Beside a cutter's torch lifter, a round socket's solder pins need a cover, with room to join wires to them.

Datum: the socket's axis on the mounting plate's front face; x sideways away from the lifter, y up, z forward, mm.
- The plate offers an area 32 wide and 56 high, centred on the datum.
- Two 2.9 x 13 tapping screws come through the 5 mm plate from behind, at y ±22.
- The socket stands 10 mm proud and is 19 mm across its flange.
- The lifter's sheet cover lies at x −16. Wires come through its side, in an opening 18 high that reaches 8 forward from the plate. Allow for paint and fold errors.
- One bundle of thin wires and one 3 mm cable come down from above.
- Spatter, dust and the heat of an oxy-fuel flame, whose nozzle works 135 to 235 mm below this area; no load beyond the cables' pull.
- 300 a year.

A deep cup with bosses and openings on two sides suits powder printing in PA12. At 300 a year it needs no mould, and it insulates the solder joints. It is dyed dark.

The outside is 31 x 56 x 42 mm. The width leaves 0.5 mm to the lifter's cover for its paint and folds. Walls are 2.5 mm and the front is 3.5 mm; along the rounded front edge 1.7 mm is left. The cavity is 38.5 mm deep, so 28.5 mm remains in front of the socket for bending and joining wires.

Two bosses grow from the end walls through the full depth. Their 2.3 mm holes are 10 mm deep, and the screws enter by 8 mm.

A gate 18 mm high and 8 mm deep in the side wall matches the opening in the lifter's cover, so those wires are exposed only in the 0.5 mm gap between the two. Two 5 mm holes in the top wall admit the wire bundle and the cable separately.

Cable ties take the cables' pull. Without them the 3 mm cable and the bundle would slide in their holes, and the pull would reach the solder joints. A 2.5 mm tie is drawn tight round each, just inside its hole, before the box is screwed on, and the wires between tie and socket are left slack. The tie's head faces forward, clear of the boss. With it the tie is some 7 mm across on the cable, and can't follow it through the 5 mm hole. Dust is not kept out: the holes face up, with 1 mm free round the cable, and the gate has its gap. Every solder pin and wire joint therefore has a shrink sleeve, so that metal dust can't bridge bare pins.

Rounded corners of 8 mm follow the plate. Resistance to spatter and to the flame's heat is still to be tested; PA12 melts at about 180 °C.

The part in FreeCAD (millimetres):

```python
"""Junction box. A cup with its rim on z = 0, over the lifter's socket."""

import FreeCAD as App
import Part
from FreeCAD import Vector

BOX_PLAY = 0.5
BOX_W = 32
BOX_H = 56
BOX_D = 42
BOX_WALL = 2.5
BOX_R = 8
BOX_SCREWS, BOX_LEADS, WIRE_GATE = (-22, 22), ((-7, 14), (7, 14)), (18, 8)
UP = Vector(0, 0, 1)
FRONT = Vector(0, -1, 0)


def rounded_block(w, h, r, d):
    block = Part.makeBox(w, h, d, Vector(-w / 2, -h / 2, 0))
    return block.makeFillet(r, [e for e in block.Edges if abs(e.CenterOfMass.z - d / 2) < 0.01])


def slot_block(y, length, width, d):
    """A slot along y, centred on (0, y)."""
    r = width / 2
    low, high = y - length / 2 + r, y + length / 2 - r
    a, b = Vector(r, low, 0), Vector(r, high, 0)
    c, e = Vector(-r, high, 0), Vector(-r, low, 0)
    wire = Part.Wire([
        Part.LineSegment(a, b).toShape(),
        Part.Arc(b, Vector(0, high + r, 0), c).toShape(),
        Part.LineSegment(c, e).toShape(),
        Part.Arc(e, Vector(0, low - r, 0), a).toShape(),
    ])
    return Part.Face(wire).extrude(Vector(0, 0, d))


def drill(part, at, along, d, depth):
    """Cuts the holes into the part that is being built."""
    return part.cut([Part.makeCylinder(d / 2, depth, p, along) for p in at])


box = rounded_block(BOX_W - 2 * BOX_PLAY, BOX_H, BOX_R, BOX_D)
box = box.makeFillet(BOX_R - 2, [e for e in box.Edges if e.CenterOfMass.z > BOX_D - 0.01])

depth = BOX_D - BOX_WALL - 1
cavity = rounded_block(BOX_W - 2 * (BOX_PLAY + BOX_WALL), BOX_H - 2 * BOX_WALL, BOX_R - BOX_WALL, depth)
cavity = cavity.cut([slot_block(y * (1 + 1 / 22), 9, 7, depth) for y in BOX_SCREWS])
box = box.cut(cavity)

box = box.cut(Part.makeBox(3 * BOX_WALL, WIRE_GATE[0], 2 * WIRE_GATE[1],
                           Vector(-BOX_W / 2 - 1.5 * BOX_WALL, -WIRE_GATE[0] / 2, -WIRE_GATE[1])))

box = drill(box, [Vector(0, y, 0) for y in BOX_SCREWS], UP, 2.3, 10)
box = drill(box, [Vector(x, BOX_H / 2, z) for x, z in BOX_LEADS], FRONT, 5, 6)  # a cable tie inside each lead's hole takes the pull

result = box
Part.show(result)
```
